Inside a battery holder, this conductor joins the plus contact of one cell to the minus spring of the next. Taking the plus cell's axis as datum, a brass eyelet 3 mm in diameter clamps the conductor to the plastic end wall there, and its head touches the cell. The neighbour's axis is 19.8 mm to the side, where a steel coil spring of 6 mm outside diameter is soldered on. Halfway between, the wall has two lugs, 8 mm apart and centred on the line between the axes, standing 0.9 mm proud. Up to 4 A flows when both of the robot's motors are stalled. The air is dry, and 4,000 are used a year.

The strip has to solder well, stay bright without plating and carry 4 A. Nickel silver does all three. Cut from 0.3 mm sheet and tumbled, it needs no tool of its own.

It is a plain strip with round ends, 7.5 mm wide and 27.3 mm long. The width leaves 0.75 mm around the 6 mm spring for solder. It also fits between the lugs with 0.25 mm to spare on each side, so a single eyelet is enough and the strip cannot swing about it. The eyelet's hole is 3.1 mm; the spring's end has none.

Taking a resistivity of about 0.3 µΩ m, 19.8 mm of a 7.5 x 0.3 mm section has 2.6 mΩ. At 4 A that costs 10 mV and 0.04 W, which neither the motors nor the plastic will notice.

CAD program (FreeCAD, mm):

```python
"""Link strip."""

import FreeCAD as App
import Part
from FreeCAD import Vector

CELL_PITCH = 19.8
EYELET_D = 3
STRIP_W = 7.5
STRIP_T = 0.3

r = STRIP_W / 2
outline = Part.Wire([
    Part.LineSegment(Vector(0, -r, 0), Vector(CELL_PITCH, -r, 0)).toShape(),
    Part.Arc(Vector(CELL_PITCH, -r, 0), Vector(CELL_PITCH + r, 0, 0), Vector(CELL_PITCH, r, 0)).toShape(),
    Part.LineSegment(Vector(CELL_PITCH, r, 0), Vector(0, r, 0)).toShape(),
    Part.Arc(Vector(0, r, 0), Vector(-r, 0, 0), Vector(0, -r, 0)).toShape(),
])
strip = Part.Face(outline).extrude(Vector(0, 0, STRIP_T))
strip = strip.cut(Part.makeCylinder(EYELET_D / 2 + 0.05, STRIP_T + 2, Vector(0, 0, -1)))

result = strip
Part.show(result)
```
